Three of these gears run between a sun of 24 teeth and an internal ring of 96, module 0.5 and 20°, with their centres 15 mm from the sun's axis, which makes 7,500 a year. Each turns on a needle bearing of 10 mm outside and 9 mm length, pressed into it, at up to 800 rpm in grease, and sits in a pocket 13.2 mm long with a 0.5 mm thrust washer at each end. Each mesh carries 70 N in both directions for 20,000 hours, lost motion matters, and our shop cannot grind teeth.

The centre distance leaves 36 teeth: 0.5 × (24 + 36) / 2 = 15 mm. The pocket less two washers leaves 12.2 mm, so a face of 12 mm uses the room and keeps 0.2 mm of end play.

The load is light, 70 / (12 × 0.5 × 0.38) = 31 MPa at the root. Wear over 20,000 hours matters more, so I hob the teeth in 16MnCr5 and case-harden them. Each tooth is thinned by 0.02 mm, which gives some play without much lost motion.

Hardening moves the bore a little, so the bore and both faces are ground afterwards. The bore is 9.99 mm, 0.01 mm tight on the bearing's thin shell, which takes its roundness from the gear. Under the tooth roots 3.4 mm of rim remains, three times the tooth height, so the rim stays stiff. The tooth ends and bore edges are chamfered.

The model, in build123d:

```python
"""Planet."""

import math
from build123d import *

LEAD_IN = 0.3  # chamfer on the bore's edges and the tooth ends
SEAT_FIT = 0.01  # the bore is so much tight on the needle bearing
MODULE, PRESSURE_ANGLE, THINNING = 0.5, 20, 0.02  # 0.04 of backlash a mesh: about 10 arc-minutes at the output
PLANET_TEETH = 36
PLANET_W = 12
NEEDLE_OD = 10


def polar(radius, degrees):
    return radius * math.cos(math.radians(degrees)), radius * math.sin(math.radians(degrees))


def turned(*points):
    """A half section from (diameter, z) points, to be revolved about z."""
    with BuildSketch(Plane.XZ) as section:
        Polygon(*[(d / 2, z) for d, z in points], align=None)
    return section.sketch


def tooth_flank(teeth, root, tip, thicker):
    """(radius, degrees from the tooth's middle) along an involute flank."""
    pitch = MODULE * teeth / 2
    base = pitch * math.cos(math.radians(PRESSURE_ANGLE))
    involute = lambda r: math.tan(math.acos(base / r)) - math.acos(base / r)
    half = (math.pi * MODULE / 2 + thicker) / (2 * pitch) + involute(pitch)
    start = max(root, base)
    return [(r, math.degrees(half - involute(r))) for r in (start + (tip - start) * k / 4 for k in range(5))]


def gear_outline(teeth, root, tip, thicker, turn=0):
    # the hob's round root is drawn with corners
    flank, step = tooth_flank(teeth, root, tip, thicker), 360 / teeth
    foot, crest = flank[0][1], flank[-1][1]
    with BuildSketch() as outline:
        with BuildLine():
            for a in (turn + k * step for k in range(teeth)):
                for side in (-1, 1):
                    Spline([polar(r, a + side * w) for r, w in flank])
                    if flank[0][0] > root:
                        Line(polar(root, a + side * foot), polar(flank[0][0], a + side * foot))
                ThreePointArc(polar(tip, a - crest), polar(tip, a), polar(tip, a + crest))
                ThreePointArc(polar(root, a + foot), polar(root, a + step / 2), polar(root, a + step - foot))
        make_face()
    return outline.sketch


def tip_d(teeth):
    return MODULE * (teeth + 2)


def spur_outline(teeth):
    return gear_outline(teeth, MODULE * (teeth / 2 - 1.25), tip_d(teeth) / 2, -THINNING)


c, bore, tip = LEAD_IN, NEEDLE_OD - SEAT_FIT, tip_d(PLANET_TEETH)
with BuildPart() as planet:
    extrude(spur_outline(PLANET_TEETH), PLANET_W)
    revolve(turned((bore + 2 * c, 0), (tip - 2 * c, 0), (tip + c, 1.5 * c), (tip + c, PLANET_W - 1.5 * c), (tip - 2 * c, PLANET_W),
                   (bore + 2 * c, PLANET_W), (bore, PLANET_W - c), (bore, c)), Axis.Z, mode=Mode.INTERSECT)

result = planet.part
```
